- Closes a tube port of a laboratory pump's valve during shipping and storage, against dirt and drips. The user takes it out by hand, without a tool, before fitting a tube.
- The port is 1/4-28 UNF in a PEEK body. Measured from its flat floor, the mouth is at 7.5 mm and full thread starts at 1.4 mm; below that the hole is 5.45 mm wide. The mouth is countersunk to 7.4 mm.
- A 1.2 mm passage opens in the middle of the floor. The plug must seal around it, on the floor.
- A plate stands 15.5 mm behind the port's axis.
- Load: about 100 N mm to loosen it. The valve is not under pressure while plugged.
- It may meet water, 70% ethanol and dilute bleach, at 5 to 40 °C.
- Two to a pump, 2,000 a year.

Sealing on the port's floor means that nothing else may touch first. The nose therefore lands while the head is still 4.5 mm off the port's mouth. The nose is 5.1 mm across, to pass the 5.45 mm hole, and 3 mm long, so the plug's thread stays above the part of the port that has no full thread.

I mould it in polypropylene, which stands all three liquids. Thread and grip then need no machining.

A hole runs 20 mm up from the nose, narrowing from 2.8 to 2.4 mm so that its core pin draws out. It leaves a ring to seal around the 1.2 mm passage, and 2.5 mm of plastic closes its far end. It also keeps the head's wall to about 3.5 mm; a solid 9.5 mm head would sink as it cools.

The head is 11 mm long for two fingers. Loosening takes 100 / 4.75 = 21 N at its rim, so 24 grooves give grip. They widen toward the end, and so leave the mould freely.

The part in build123d (millimetres):

```python
"""Port plug. 1/4-28 UNF; its nose, at z = 0, seals on the port's floor."""

from build123d import *

ON = (Align.CENTER, Align.CENTER, Align.MIN)
TUBE_PORT_D = 6.35
PLUG_D, PLUG_HEAD_L, PLUG_NECK_L, PLUG_RIBS, PLUG_NOSE = 9.5, 11, 12, 24, 3


def turned(*points):
    """Revolves an outline of (radius, z) about z."""
    with BuildPart() as part:
        with BuildSketch(Plane.XZ):
            with BuildLine():
                Polyline(*points, close=True)
            make_face()
        revolve(axis=Axis.Z)
    return part.part


top = PLUG_NECK_L + PLUG_HEAD_L
with BuildPart() as plug:
    add(turned((1.4, 0), (2.55, 0), (2.55, PLUG_NOSE), (TUBE_PORT_D / 2, PLUG_NOSE), (TUBE_PORT_D / 2, PLUG_NECK_L), (PLUG_D / 2, PLUG_NECK_L),
               (PLUG_D / 2 - 0.2, top - 0.7), (PLUG_D / 2 - 0.9, top), (2.2, top), (1.5, top - 0.5), (0, top - 0.5), (0, top - 3), (1.2, top - 3)))
    with Locations((0, 0, PLUG_NECK_L)):
        with PolarLocations(PLUG_D / 2 + 0.1, PLUG_RIBS, 180 / PLUG_RIBS):
            Cone(0.35, 0.6, PLUG_HEAD_L, align=ON, mode=Mode.SUBTRACT)

result = plug.part
```
